An H0 van's coupler swings under the floor on this part, one at each end of the van.

- Floor: steel, 0.5 mm thick, with a 1.6 mm hole. The part must be fixed there permanently.
- Coupler: steel strip 0.5 mm thick with a 2.7 mm hole. It swings 15° each way and must never be clamped. A spring pulls it down on whatever holds it from below.
- The strip bends downward 2.9 mm from the hole's centre, so anything beneath it must stay within 2.3 mm of the centre.
- Above the floor, a wall stands 2.5 mm from the centre.
- A stalled engine pulls the coupler with 2 N, 5.1 mm below the floor's underside.
- The joint runs dry, indoors.
- 200,000 pieces a year.

A plain rivet would pinch the coupler as it is set. This one has a shoulder that bears on the floor, so riveting clamps only the floor. The shoulder is 0.7 mm long for 0.5 mm strip, and 2.5 mm across in a 2.7 mm hole: 0.2 mm of play both ways.

Brass C260 rivets easily, runs dry against steel and needs no coating. The piece is cold headed from wire, with the tail extruded and then the head upset.

The lower head is 4.4 mm across, a wide seat for the coupler that still clears the bend in its strip. The 1.5 mm tail is upset above the floor to 2.3 mm across and 0.6 mm high, well clear of the wall.

At 2 N the tail's root sees 2 × 5.1 = 10.2 N·mm. That is 32 × 10.2 / (π × 1.5³) = 31 MPa, which is low for brass.

The part in OpenSCAD (millimetres):

```openscad
// Pivot rivet. The shoulder bears on z = 0, under the floor.

$fn = 96;

FRAME_T = 0.5;
STRIP = 0.5;
PIVOT_D = 2.5;
PIVOT_HEAD = [4.4, 0.8];
PIVOT_HEAD_FILLET = 0.4;
PIVOT_PLAY = 0.2;
PIVOT_TAIL_D = 1.5;
PIVOT_TAIL = [2.3, 0.6];

riveted = true;

// Half profile of a head that hangs below y = 0, its lower rim rounded.
module rivet_head(head, fillet) {
    r = head[0] / 2;
    hull() {
        translate([0, -head[1]]) square([r - fillet, head[1]]);
        translate([0, fillet - head[1]]) square([r, head[1] - fillet]);
        translate([r - fillet, fillet - head[1]]) circle(r = fillet);
    }
}

// Half profile of a shank from y = 0 through the grip, with its head upset, or still straight.
module rivet_tail(d, grip, head, riveted) {
    across_head = riveted ? head[0] : d;
    high = riveted ? head[1] : head[1] * pow(head[0] / d, 2);
    square([d / 2, grip + high]);
    translate([0, grip]) square([across_head / 2, high]);
}

module rivet() {
    shoulder = STRIP + PIVOT_PLAY;
    rotate_extrude() {
        translate([0, -shoulder]) {
            rivet_head(PIVOT_HEAD, PIVOT_HEAD_FILLET);
            square([PIVOT_D / 2, shoulder]);
        }
        rivet_tail(PIVOT_TAIL_D, FRAME_T, PIVOT_TAIL, riveted);
    }
}

rivet();
```
